This part carries the pump, valves and electrics in an exhibit's base. Positions are x, y in mm from the machine's vertical axis.

- Rests on two rails, outer edges x = -118 and 170; M5 at x = -103 and 155, y = ±80. Slides in from the rear between legs 790 apart.
- Pump, 7 kg: M5 at (82 ±30, -305 ±52).
- Valve block, 9.5 kg: M5 from below at (4 ±24, -175 ±22). Its valves stand out forward, so its centre of mass is at x = 80.
- Circuit board: 4.2 mm standoffs at (-50 ±44, 173 ±59).
- Supply: M3 from below at (-60, 290 ±27.5).
- M4 from above: relay (8, 305 ±56), contactor (-99, 347) and (-51, 381), earth (-34, 375), hose clips (90.5, 115) and (90.5, -10).
- An upright steel partition is joined oil-tight along x = 30 and y = 100, round the electrics.

Spilt oil must run through to a sump below. Three a year.

Everything mounts on one flat level, so this is a flat plate: S235, 5 mm thick, laser cut and then drilled and tapped in a jig. Steel lets the partition be welded on; the two are zinc plated together.

The thickness comes from the threads. At 5 mm, an M5 screw gets six turns directly in the plate, so pump, relay and contactor need no nuts underneath. Bending is small: the valve block's 93 N acts at x = 80, which puts 66 N on the front one of the two screw lines, 258 mm apart. At the block's front screws, 127 mm from that line, this makes about 8.4 N m, or some 13 MPa over a 150 mm strip.

The plate measures 284 x 776 mm. That leaves 2 mm inside each rail's outer edge and 7 mm to the legs at each end, so it passes between the legs. The screw heads under the valve block hang 2.75 mm below the plate and would catch on the rear rail, so the tray's rear edge is held 8 mm up until they are past it, which lifts them by about 4 mm. Its corners have a 5 mm radius.

Twelve slots, 90 x 12 mm, drain oil to the sump. They must not be used as a hold when the loaded tray, over 25 kg, is pulled out: the rear slots end 4 mm from the rear rail, which is 30 mm wide, and fingers put through them would be crushed against it.

The tray is therefore pulled by two bow handles on top, with 100 mm between their screws. Four M5 tapped holes take them, at x = -103 and y = -235, -135, -50 and 50. The screws go in from above and must not come through the underside, which lies on the rail there.

Handles alone don't keep the tray level. Its front edge leaves the front rail after 28 mm, with the centre of mass still well inside the rear rail, and would drop into the sump. The frame's designer is therefore asked for two runners between its rails, at y = -230 and 220, clear of slots and screws: steel flats 20 x 8 mm, 228 mm long, welded in on edge, level with the rails' tops and with their upper corners rounded. The front edge slides on these, and a table behind the frame takes the tray as it comes off the rear rail.

The model, in build123d:

```python
"""Tray."""

from typing import NamedTuple
from build123d import *

DECK_T = 15
DECK_REAR = -120
DECK_FRONT = 185
PANEL_T = DECK_T
REAR_T = 2
TRAY_T = 5
FRAME = 30
FRAME_REAR, FRAME_FRONT = DECK_REAR + REAR_T, DECK_FRONT - PANEL_T
FRAME_MID = (FRAME_REAR + FRAME_FRONT) / 2
RAIL_XS = (FRAME_REAR + FRAME / 2, FRAME_FRONT - FRAME / 2)
TRAY_SCREW_YS = (-80, 80)
HANDLE_YS = (-235, -135, -50, 50)  # two bow handles, by which the tray is pulled out
DECK_SCREW_YS = (-330, 0, 330)
TRAY_HALF = 388
MANIFOLD_AT = (4, -175)
MANIFOLD_FEET = (24, 22)
PACK_AT = (24, -305)
PACK_FEET = (30, 52)
DRAINS = [(x, y, 90) for x in (-78, 130) for y in (-330, -160, 0)] + [(130, y, 90) for y in (160, 320)] + [(x, y, 0) for x in (-30, 85) for y in (-376, 80)]  # x, y, turn
LEAD_CLIPS, CLIP_T = {"motor": (6, 128, (155, 75, -5, -85)), "loom": (11, 100, (85, 20, -45)), "slew": (6, 100, (115, -10))}, 1.5
BOARD_AT = (-50, 173)
BOARD_HOLES = (44, 59)
SUPPLY_AT = (-60, 290)
SUPPLY_SCREW = 27.5
CONTACTOR_AT = (-75, 364)
CONTACTOR_SCREWS = (24, 17)
RELAY_AT = (8, 305)
RELAY_SCREW = 56
TRAY_EARTH = (-34, 375)
COARSE = {3: 0.5, 4: 0.7, 5: 0.8, 6: 1, 8: 1.25}
DOWN = (0, 0, -1)


def corners(x, y):
    return [(-x, -y), (x, -y), (x, y), (-x, y)]


def section(*points, ball=0):
    """Half section about Z through (diameter, z) or (diameter, z, chamfer); ball rounds the lower end about the origin."""
    spots, path = [Vector(p[0] / 2, p[1]) for p in points], []
    for k, (p, here) in enumerate(zip(points, spots)):
        path += [here + (other - here).normalized() * p[2] for other in (spots[k - 1], spots[(k + 1) % len(spots)])] if len(p) > 2 else [here]
    with BuildSketch(Plane.XZ) as sketch:
        with BuildLine():
            if ball:
                Polyline((ball, 0), *path, (0, -ball))
                CenterArc((0, 0), ball, -90, 90)
            else:
                Polyline(*path, close=True)
        make_face()
    return sketch.sketch


class Bore(NamedTuple):
    """A hole from its mouth: kind is drill, ream or tap; a blind one is drilled to `drilled` and ends in the drill's point."""

    kind: str
    at: tuple
    along: tuple
    d: float
    depth: float
    drilled: float = 0
    pitch: float = 0
    sink: float = 0

    @property
    def core(self):
        return round(self.d - {"drill": 0, "ream": 0.2 if self.d < 13 else 0.5, "tap": self.pitch - 0.01}[self.kind], 1)


def drill(at, d, depth, along=DOWN, blind=False, sink=0):
    return Bore("drill", at, along, d, depth, depth * blind, sink=sink)


def tap(at, d, depth, along=DOWN, drilled=0, pitch=0):
    return Bore("tap", at, along, d, depth, drilled, pitch or COARSE[d])


def cut_bores(bores):
    for b in bores:
        mouth = [(b.sink, 0), (b.d, (b.sink - b.d) / 2)] if b.sink else [(b.d, 0)]
        pilot = [(b.core, b.depth), (b.core, b.drilled)] if b.drilled > b.depth else []
        point = b.drilled + 0.3 * b.core if b.drilled else b.depth
        revolve(Plane(b.at, z_dir=b.along) * section((0, 0), *mouth, (b.d, b.depth), *pilot, (0, point)), Axis(b.at, b.along), mode=Mode.SUBTRACT)


LEAD_CLIP_SCREWS = {name: [(x - bore / 2 - CLIP_T - 5, y) for y in ys] for name, (bore, x, ys) in LEAD_CLIPS.items()}
DECK_SCREWS, TRAY_SCREWS = ([(x, y) for x in RAIL_XS for y in ys] for ys in (DECK_SCREW_YS, TRAY_SCREW_YS))


def around(centre, offsets):
    return [(centre[0] + x, centre[1] + y) for x, y in offsets]


MANIFOLD_SCREWS = around(MANIFOLD_AT, corners(*MANIFOLD_FEET))
PACK_HOLES = around((PACK_FEET[0] + 28, 0), corners(*PACK_FEET))
PACK_SCREWS = around(PACK_AT, PACK_HOLES)
HANDLE_SCREWS = [(RAIL_XS[0], y) for y in HANDLE_YS]  # over the rear rail, so their screws must not come through
RELAY_FEET = around(RELAY_AT, [(0, -RELAY_SCREW), (0, RELAY_SCREW)])
BOARD_SCREWS = around(BOARD_AT, corners(*BOARD_HOLES))
SUPPLY_SCREWS = around(SUPPLY_AT, [(0, -SUPPLY_SCREW), (0, SUPPLY_SCREW)])
CONTACTOR_FEET = around(CONTACTOR_AT, corners(*CONTACTOR_SCREWS)[::2])
TRAY_BORES = [
    *[tap((*p, TRAY_T), d, TRAY_T) for d, spots in ((5, PACK_SCREWS + HANDLE_SCREWS), (4, [*CONTACTOR_FEET, *RELAY_FEET, TRAY_EARTH, *LEAD_CLIP_SCREWS["slew"]])) for p in spots],
    *[drill((*p, TRAY_T), d, TRAY_T) for d, spots in ((4.2, BOARD_SCREWS), (3.4, SUPPLY_SCREWS)) for p in spots],
]

with BuildPart() as part:
    with BuildSketch():
        with Locations((FRAME_MID, 0)):
            RectangleRounded(FRAME_FRONT - FRAME_REAR - 4, 2 * TRAY_HALF, 5)
        with Locations(*TRAY_SCREWS, *MANIFOLD_SCREWS):
            Circle(5.5 / 2, mode=Mode.SUBTRACT)
        for x, y, turn in DRAINS:
            with Locations((x, y)):
                SlotOverall(90, 12, rotation=turn, mode=Mode.SUBTRACT)  # drains to the sump; not a hold for fingers, which the rear rail would crush
    extrude(amount=TRAY_T)
    cut_bores(TRAY_BORES)

result = part.part
```
